- Beneath an insulated bath lies a steel tray that keeps condensate off the electrics. The tray has an opening through which a fitter reaches the drain hose and its two clamps. This part closes that opening from below.
- Datum: midway between two M4 studs, which point down from the tray at y ±58.5 mm and stand out 8.5 mm.
- Opening: y ±51.5 mm; in x from −53 mm to the tray's right edge at 64.5 mm, where it is open to the side.
- The cabinet's side panel stands at x 67.8 mm and is taken off first. The hatch then comes out to the right, past a front post that ends at y −52.5 mm.
- It supports a loose block of foam, 14 g, that fills the opening from x −15 mm.
- Warm, sometimes damp air passes below.
- Opened for service only, with a spanner; 2,000 a year.

The hatch only has to bridge an opening of about 103 × 118 mm and hold up a piece of foam, so it is a flat plate without bends. That also lets it drop off its studs, move back past the post and slide out sideways.

It is laser cut from 1.21 mm galvanised sheet, which stands the damp air without paint. At 122 × 131 mm it weighs 122 × 131 × 1.21 × 0.00785 = 152 g, so two nuts carry it easily.

At both ends it laps the tray by 14 mm. The studs lie in the middle of these laps, which leaves 4.75 mm of metal outside each 4.5 mm hole. On the left, where nothing is fastened, 8 mm of lap is enough to cover the edge. On the right it stops 3.5 mm short of the tray's edge, and so stays clear of the side panel.

The corners are rounded to 4 mm, so that they don't cut a fitter's hands.

The model, in CadQuery:

```python
"""Drain hatch. With the right side panel, this plate and the foam block over it taken out, the drain hose and both clamps lie open.
The brief's datum, midway between the studs, lies here at x = 29, y = -107.5; z = 0 is the plate's underside."""

import cadquery as cq

SIDES = (1, -1)
SHEET = 1.21
CLEAR = {3: 3.4, 3.5: 3.8, 4: 4.5, 6: 6.6}
ACCESS_YS = (-159, -56)
HATCH_XS = (-32, 90)
HATCH_LAP = 14
HATCH_STUDS = [(sum(HATCH_XS) / 2, y - s * HATCH_LAP / 2) for y, s in zip(ACCESS_YS, SIDES)]


hatch = (
    cq.Workplane("XY")
    .moveTo(sum(HATCH_XS) / 2, sum(ACCESS_YS) / 2)
    .rect(HATCH_XS[1] - HATCH_XS[0], ACCESS_YS[1] - ACCESS_YS[0] + 2 * HATCH_LAP)
    .extrude(SHEET)
    .edges("|Z")
    .fillet(4)
    .faces(">Z")
    .workplane(origin=(0, 0, SHEET))
    .pushPoints(HATCH_STUDS)
    .hole(CLEAR[4])
)

result = hatch
```
